- Outer half of a toy robot's left arm, one rigid limb from shoulder to wrist. Glossy blue; no screw heads outside.
- Datum: the shoulder axis and the plane where the inner half joins.
- Shoulder: a 2.2 mm thread-forming screw comes along the axis from the torso and ends 4.8 mm inward of the plane. The inner half is hollow there to 9.5 inward.
- Elbow: another such screw, 32 ahead and 1 below, ends 6 outward.
- Wrist: 48.5 ahead, 21.5 above. The hand's 4.8 mm pin turns here. Its outer cheek lies 3.45 outward, its inner one 3.23 inward.
- A rubber ring, 5 mm inside and 1 thick, must be squeezed to 0.78 under the outer cheek.
- The hand swings 45 degrees each way and needs stops.
- Load: 20 N down at the fingertips, 25 from the wrist axis.

The shoulder screw stops short of this half, so the half has to come to the screw. A 4.8 mm post reaches 9.5 mm across the seam, down to the inner half's floor, and gives the screw 4.7 mm of hold. Tightening it clamps both halves. A second post takes the elbow screw.

I choose moulded ABS for gloss and for its hold on such screws. Walls are 1.5 mm in the forearm and 2 mm in the upper arm, where 20 N at up to 64 mm makes 1.28 N m. The two halves form a box about 9 x 12 mm there, which sees some 8 MPa. A rib carries the top of the upper arm on through the shoulder.

The wrist eye is 9.4 mm across with a 5.3 mm bore. A groove 7.3 mm across has its floor 2.67 mm from the seam, and that sets the ring's squeeze. A slanted seat and a small nib stop the hand at 45 degrees each way.

The part in build123d (millimetres):

```python
"""Arm left outer.

x = 0 is the plane where the inner half joins, and +x points outward. Ahead is -y, up is +z, and the shoulder axis lies at
y = -50, z = 132. ARM_X, DETENT_X and DETENT_WEB_X are measured from the robot's middle.
"""

import math
from functools import cache
from build123d import *

WALL, THIN_WALL, RIB = 2.0, 1.5, 1.3
DRAFT, SHELL_DRAFT, RIB_DRAFT = 1.0, 1.5, 0.6
FAR = 42  # beyond the skin of every half
LIP_H = 1.4
LIP_IN = 1.1
UNDER = -LIP_H - 0.2  # where rooms begin
RUN = 0.25  # play round the hand's pin, and between the wrist eye and the outer cheek
RECESS_D = 4.8
PILOT_D, PILOT_L, CLEAR_D, POST_D, BOSS_D, BOSS_FLOOR = 1.75, 12, 2.4, 4.8, 7.4, 2.0
ARM_X = 38
SHOULDER, ELBOW, WRIST = (-50, 132), (-82, 131), (-98.5, 153.5)
WRIST_SWING = 45
RELIEF = 0.7  # the depth of the elbow's pilot hole is reckoned from this far outside the skin
SHOULDER_SHAFT_D = 8
SHOULDER_FLATS = 5.6
SHOULDER_LUG_R, SHOULDER_LUG_W, SHOULDER_LUG_ANGLE, SHOULDER_LUG_SWEEP = 7.9, 3, -35, 13
DETENT_X = (13.9, 21.7)
DETENT_WEB_X = 17.2  # where the shoulder screw bears
FOREARM = (
    (-73.5, 112.8, -76, 112.2, 1.3, 0.56, 0.56, 0.5), (-70, 116, -81, 114.2, 6, 0.6, 0.6, 0.5), (-69.5, 125, -88, 120.5, 8.5, 0.64, 0.64, 0.5),
    (-76.5, 137, -94, 131.5, 9, 0.64, 0.64, 0.5), (-86, 148, -99.5, 143.5, 7.5, 0.66, 0.66, 0.5), (-94, 156, -102.5, 152.5, 5.5, 0.66, 0.66, 0.5))
UPPER_ARM = [(-52, 122), (-52, 141), (-78, 131.5), (-78, 122.5)]
SHOULDER_BLOCK, ARM_BLEND = [(-59, 122, 5), (-41, 121, 8), (-40, 143, 9), (-60, 144, 6)], 2
SHOULDER_RIB = [(-61, 136.4), (-39, 138.5)]  # carries the top of the upper arm on through the block
UPPER_ARM_HALF, SHOULDER_HALF = {"outer": 3.4, "inner": 6}, {"outer": 5.4, "inner": 11}
UPPER_ARM_BEVEL, SHOULDER_BEVEL = {"outer": 2.4, "inner": 1.4}, {"outer": 3.6, "inner": 1.8}
WRIST_R, WRIST_HALF, WRIST_PIN_D = 4.7, 3.2, 4.8
FRICTION_RING, RING_SQUEEZE = (5, 1), 0.22  # O-ring
SHIN_ROWS = [(22, -7, 38, 19.5, 5, 0.7, 0.5), (36, -10, 38, 20.5, 5.5, 0.7, 0.5), (48, -12.5, 37, 20.5, 5.5, 0.72, 0.5), (60, -15, 33, 19.5, 5.5, 0.74, 0.5),
             (72, -18, 26, 18, 5.5, 0.76, 0.5), (82, -21.5, 19, 18, 5, 0.78, 0.5), (91, -25.5, 14, 18.5, 4.5, 0.8, 0.5)]
SHIN = tuple((y0, z, y1, z, *rest) for z, y0, y1, *rest in SHIN_ROWS)


def faired(stations, count):
    """Stations at even steps, on curves through the given ones that never overshoot them."""
    steps = [math.dist(a[:5], b[:5]) for a, b in zip(stations, stations[1:])]
    rates = [[(v - u) / h for u, v in zip(a, b)] for a, b, h in zip(stations, stations[1:], steps)]
    slopes = [rates[0], *([2 * p * q / (p + q) if p * q > 0 else 0 for p, q in zip(a, b)] for a, b in zip(rates, rates[1:])), rates[-1]]
    out = []
    for i in range(count):
        s, k = i * sum(steps) / (count - 1), 0
        while k < len(steps) - 1 and s > steps[k]:
            s, k = s - steps[k], k + 1
        t, h = s / steps[k], steps[k]
        out.append([(1 + 2 * t) * (1 - t) ** 2 * a + t * (1 - t) ** 2 * h * p + t * t * (3 - 2 * t) * b + t * t * (t - 1) * h * q
                    for a, b, p, q in zip(stations[k], stations[k + 1], slopes[k], slopes[k + 1])])
    return out


def inset(stations, depth):
    """The stations moved in by depth, square to the surface, each with the draft that its two ends need."""
    rows = [(Vector(0, *s[0:2]), Vector(0, *s[2:4]), s[4]) for s in stations]
    out = []
    for k, ((a, b, half), (*_, full_a, full_b, mid)) in enumerate(zip(rows, stations)):
        (a0, b0, h0), (a1, b1, h1) = rows[max(k - 1, 0)], rows[min(k + 1, len(rows) - 1)]
        across = (b - a).normalized()
        inward = [Vector(1, 0, 0).cross(run).normalized() for run in (a1 - a0, b1 - b0)]
        inward = [n * math.copysign(1, way * n.dot(across)) for n, way in zip(inward, (1, -1))]
        run = (a1 - a0) * (1 - mid) + (b1 - b0) * mid
        run -= across * run.dot(across)
        swell = (h1 - h0) / run.length
        shift = (inward[0] * (1 - mid) + inward[1] * mid).dot(run.normalized()) * depth
        half += swell * shift - depth * math.hypot(1, swell)
        a, b = a + inward[0] * depth, b + inward[1] * depth
        if half > 0.8 and (b - a).dot(across) > 2:
            out.append((a, b, half, full_a, full_b, mid, [math.tan(math.radians(SHELL_DRAFT)) / max(abs(n.dot(across)), 0.3) for n in inward]))
    return out


def rounded_section(a, b, half, full_a, full_b, mid, lean, start):
    """Half a section from a over the widest line to b. Fullness 0.55 is an ellipse, 1 nearly square."""
    up, across, ridge = Vector(1, 0, 0), (b - a).normalized(), a + (b - a) * mid
    ends = [[end + (up + across * slope) * x for x in (start, full * half)] for end, slope, full in ((a, lean[0], full_a), (b, -lean[1], full_b))]
    crown = [ridge + (end - ridge) * min(full, 0.92) + up * half for end, full in ((a, full_a), (b, full_b))]
    return Edge.make_bspline([*ends[0], *crown, *ends[1][::-1]], [0, 0, 0, 0, 0.5, 0.5, 1, 1, 1, 1], 3)


def bevelled_section(a, b, half, bevel, full_b, mid, lean, start):
    """Half a section with a flat front at a, a bevel, a flat side and a round back at b."""
    up, across, deep = Vector(1, 0, 0), (b - a).normalized(), (b - a).length
    front = [(x, lean[0] * x) for x in (start, half / 3, half - bevel - 1, half - bevel)]
    side = [(half - bevel + 0.7, 1.4), (half - 0.7, bevel), (half, bevel + 0.8), (half, bevel + 2), (half, deep * mid), (half, deep * (mid + (1 - mid) * full_b))]
    back = [(x, deep - lean[1] * x) for x in (full_b * half, start)]
    return Edge.make_bspline([a + up * x + across * v for x, v in front + side + back], [0, 0, 0, *range(10), 9, 9, 9], 3)


@cache
def hull(stations, depth=0.0):
    """The half of a sculpted body on +x, depth under its skin. Skins end on the seam; rooms run on past it."""
    end = 0 if depth <= LIP_IN else UNDER
    section = bevelled_section if stations is SHIN else rounded_section
    curves = [section(*row, end - 0.4) for row in inset(faired(stations, 2 * len(stations) + 2), depth)]
    with BuildPart() as body:
        add(Solid.make_loft([Wire([curve, Edge.make_line(curve @ 1, curve @ 0)]) for curve in curves]))
        split(bisect_by=Plane.YZ.offset(end))
    return body.part


def outline(corners, x=0.0, grow=0.0):
    """A side view through corners (y, z) or (y, z, radius) at x, grown all round."""
    points = [Vector(x, *c[:2]) for c in corners]
    sense = math.copysign(1, sum(p.cross(q).X for p, q in zip(points, points[1:] + points[:1])))
    runs = []
    for k, (corner, point) in enumerate(zip(corners, points)):
        into, out = (point - points[k - 1]).normalized(), (points[(k + 1) % len(points)] - point).normalized()
        normals = [way.cross(Vector(sense, 0, 0)) for way in (into, out)]
        point += (normals[0] + normals[1]) * (grow / (1 + into.dot(out)))
        radius = max(corner[2] + grow * math.copysign(1, sense * into.cross(out).X), 0.05) if len(corner) > 2 else 0
        turn = math.radians(into.get_angle(out)) / 2
        middle = point + (out - into).normalized() * radius * (1 / math.cos(turn) - 1) if radius else point
        runs.append((point - into * radius * math.tan(turn), middle, point + out * radius * math.tan(turn), radius))
    edges = []
    for (start, middle, end, radius), following in zip(runs, runs[1:] + runs[:1]):
        if radius:
            edges.append(Edge.make_three_point_arc(start, middle, end))
        edges.append(Edge.make_line(end, following[0]))
    return Wire(edges)


def prism(corners, x0, x1, draft=DRAFT, grow=0.0):
    """A side view drawn from x0, where it has its size, to x1; it narrows by the draft, or widens if that is negative."""
    return Solid.make_loft([outline(corners, x0, grow), outline(corners, x1, grow - abs(x1 - x0) * math.tan(math.radians(draft)))], ruled=True)


def peg(at, d, x0, x1, draft=DRAFT):
    """A round boss or hole along x at (y, z), d across at x0, narrowing toward x1 by the draft."""
    plane = Plane((x0, *at[:2]), x_dir=(0, 0.6, 0.8), z_dir=(math.copysign(1, x1 - x0), 0, 0))
    if not draft:
        return Solid.make_cylinder(d / 2, abs(x1 - x0), plane)
    return Solid.make_cone(d / 2, d / 2 - abs(x1 - x0) * math.tan(math.radians(draft)), abs(x1 - x0), plane)


def bevelled(corners, x0, x1, bevel, grow=0.0):
    """A drafted prism from x0 to x1 whose far edge is bevelled."""
    lean = (x1 - bevel - x0) * math.tan(math.radians(DRAFT))
    return Solid.make_loft([outline(corners, x0, grow), outline(corners, x1 - bevel, grow - lean), outline(corners, x1, grow - lean - bevel)], ruled=True)


def blended(solid, radius):
    """A bevelled prism with both edges of its bevel rounded."""
    return solid.fillet(radius, [e for e in solid.edges().filter_by(Plane.YZ) if e.center().X > 0.5])


def box(y0, y1, z0, z1, radius=None):
    return [(y, z, radius) if radius else (y, z) for y, z in ((y0, z0), (y1, z0), (y1, z1), (y0, z1))]


def strip(path, width, aside=0.0):
    """The corners of a band of that width along a path of (y, z) or (y, z, radius), or so far beside it."""
    points, sides = [Vector(0, *p[:2]) for p in path], ([], [])
    for k, point in enumerate(points):
        into = (point - points[k - 1] if k else points[1] - point).normalized()
        out = (points[k + 1] - point).normalized() if k < len(points) - 1 else into
        for side, way in zip(sides, (aside + width / 2, aside - width / 2)):
            p = point + Vector(1, 0, 0).cross(into + out) * (way / (1 + into.dot(out)))
            side.append((p.Y, p.Z, *(r - way * math.copysign(1, into.cross(out).X) for r in path[k][2:])))
    return sides[0] + sides[1][::-1]


def polar(at, radius, angle):
    """The (y, z) that lies radius from at, angle above +y."""
    return at[0] + radius * math.cos(math.radians(angle)), at[1] + radius * math.sin(math.radians(angle))


def turned(profile, at):
    """A profile of (x, radius) revolved about the line along x through (y, z)."""
    return Solid.revolve(Face(Wire.make_polygon([(x, at[0] + 0.6 * r, at[1] + 0.8 * r) for x, r in profile])), 360, Axis((0, *at), (1, 0, 0)))


def pilot(at, mouth, bottom, d=PILOT_D):
    """The hole that a screw forms its thread in, or that takes a peg, with a lead-in at its mouth."""
    way, r = math.copysign(1, bottom - mouth), d / 2
    narrow = r - abs(bottom - mouth) * math.tan(math.radians(RIB_DRAFT))
    return turned([(mouth - 0.3 * way, 0), (mouth - 0.3 * way, r + 0.45), (mouth + 0.3 * way, r), (bottom, narrow), (bottom, 0)], at[:2])


def tilted(corners, origin, angle):
    """Corners that are measured from origin, along a line that rises by angle."""
    return [(*polar(polar(origin, c[0], angle), c[1], angle + 90), *c[2:]) for c in corners]


def arc_slot(centre, radius, middle, sweep, width, x0, x1):
    """A curved slot or lug with round ends, which runs sweep degrees each way from middle."""
    with BuildPart() as slot:
        with BuildSketch(Plane.YZ.offset(x0)):
            SlotArc(Edge.make_three_point_arc(*(polar(centre, radius, middle + a) for a in (-sweep, 0, sweep))), width)
        extrude(amount=x1 - x0)
    return slot.part


def reach(body, at):
    """How far along x a body reaches at (y, z)."""
    return max(point.X for point, _ in body.find_intersection_points(Axis((0, *at[:2]), (1, 0, 0))))


def crossing(place):
    return place[2] if len(place) > 2 else 0


def with_recesses(outside, places, floor=BOSS_FLOOR):
    """The half that the screws go into, with the recesses for their heads."""
    with BuildPart() as half:
        add([outside, *(peg(at, BOSS_D + 1.5, -crossing(at), 0.5, 0) for at in places if crossing(at))])
        add([peg(at, RECESS_D, floor - crossing(at), FAR, -RIB_DRAFT) for at in places], mode=Mode.SUBTRACT)
    return half.part


def with_bosses(room, places, floor=BOSS_FLOOR):
    """The room of that half, less the bosses round the recesses."""
    with BuildPart() as half:
        add([room, *(peg(at, BOSS_D + 3, -crossing(at) - 1, 1, 0) for at in places if crossing(at))])
        add([peg(at, BOSS_D, -crossing(at), FAR, -RIB_DRAFT) for at in places], mode=Mode.SUBTRACT)
        add([peg(at, CLEAR_D, -crossing(at) - 0.5, floor - crossing(at) + 0.5, 0) for at in places])
    return half.part


def with_posts(room, places, skin, d=POST_D):
    """The room of the other half, less the posts, with their pilot holes."""
    with BuildPart() as half:
        add(room)
        add([peg(at, d, crossing(at), FAR, -RIB_DRAFT) for at in places], mode=Mode.SUBTRACT)
        add([pilot(at, crossing(at), min(reach(skin, at) - WALL - 0.5, crossing(at) + PILOT_L)) for at in places])
    return half.part


@cache
def hollowed(form, *which):
    """The piece that a form (outside, room) stands for."""
    outside, room = form(*which)
    with BuildPart() as piece:
        add(outside)
        add(room, mode=Mode.SUBTRACT)
    return piece.part


WRIST_SEAT = tilted([(5.7, -5.55, 5.5), (5.7, 20), (-25, 20), (-25, -5.55)], WRIST, WRIST_SWING)  # the hand stops on it
CHEEK_X = {"outer": WRIST_HALF + RUN, "inner": WRIST_HALF + 0.03}  # the ring draws the inner cheek against the forearm
RING_GROOVE_X = CHEEK_X["outer"] - (1 - RING_SQUEEZE) * FRICTION_RING[1]


@cache
def arm_form(side):
    """Upper arm and forearm in one, with a fixed elbow."""
    beam, block, beam_bevel, block_bevel = UPPER_ARM_HALF[side], SHOULDER_HALF[side], UPPER_ARM_BEVEL[side], SHOULDER_BEVEL[side]
    hub_end, shaft_end = ARM_X - DETENT_X[1], ARM_X - DETENT_WEB_X - THIN_WALL
    with BuildPart() as outside:
        add(hull(FOREARM))
        add([prism(WRIST_SEAT, WRIST_HALF - 0.05, FAR, -DRAFT), prism(tilted(box(-25, 25, -1, 20), WRIST, 33), -1, FAR, -DRAFT)], mode=Mode.SUBTRACT)
        add(peg(WRIST, 2 * WRIST_R, 0, WRIST_HALF))
        add(prism(tilted([(0, 0), (4.2, -2), (4.2, 3.4, 1), (0, 5.5)], WRIST, 0), 0, WRIST_HALF - 0.1))  # the hand's upper stop
        add([blended(bevelled(UPPER_ARM, 0, beam, beam_bevel), ARM_BLEND), blended(bevelled(SHOULDER_BLOCK, 0, block, block_bevel), ARM_BLEND)])
        if side == "outer":
            add(peg(WRIST, sum(FRICTION_RING) + FRICTION_RING[1] + 0.3, RING_GROOVE_X, FAR, 0), mode=Mode.SUBTRACT)
            add(peg(SHOULDER, POST_D + 1, THIN_WALL - SHOULDER_HALF["inner"], 0.5, 0))
        else:
            r = SHOULDER_SHAFT_D / 2
            add(turned([(block - 1, 0), (block - 1, r + 1.5), (block + 0.3, r + 1.5), (block + 0.3, r), (shaft_end - 0.4, r - 0.08), (shaft_end, r - 0.5), (shaft_end, 0)], SHOULDER))
            add([prism(box(*sorted((SHOULDER[0] + way * SHOULDER_FLATS / 2, SHOULDER[0] + way * 6)), SHOULDER[1] - 5, SHOULDER[1] + 5), hub_end, FAR, -RIB_DRAFT) for way in (1, -1)], mode=Mode.SUBTRACT)
            add(arc_slot(SHOULDER, SHOULDER_LUG_R, SHOULDER_LUG_ANGLE, SHOULDER_LUG_SWEEP, SHOULDER_LUG_W, block - 2, block + 2.6))  # stop lug
    with BuildPart() as room:
        add(hull(FOREARM, THIN_WALL))
        add(peg(WRIST, 15, -3, FAR, -DRAFT), mode=Mode.SUBTRACT)
        add([bevelled(UPPER_ARM, UNDER, beam - WALL, beam_bevel - 1.1, -WALL), bevelled(SHOULDER_BLOCK, UNDER, block - THIN_WALL, block_bevel - 0.8, -WALL)])
        add(prism(strip(SHOULDER_RIB, RIB), 0, FAR, -RIB_DRAFT), mode=Mode.SUBTRACT)
        add(peg(WRIST, WRIST_PIN_D + 2 * RUN, -1, WRIST_HALF + 1, RIB_DRAFT))
        if side == "outer":
            tip = THIN_WALL - SHOULDER_HALF["inner"]
            add(peg(SHOULDER, POST_D + 3, tip - 1, 1, 0))
            add(peg(SHOULDER, POST_D, tip, FAR, -RIB_DRAFT), mode=Mode.SUBTRACT)
            add(pilot(SHOULDER, tip, tip + PILOT_L))
        else:
            add(peg(SHOULDER, CLEAR_D, shaft_end + 1, block - 3, -RIB_DRAFT))
    if side == "outer":
        return outside.part, with_posts(room.part, [ELBOW], hull(FOREARM, -RELIEF))
    return with_recesses(outside.part, [ELBOW]), with_bosses(room.part, [ELBOW])


result = hollowed(arm_form, 'outer')
```
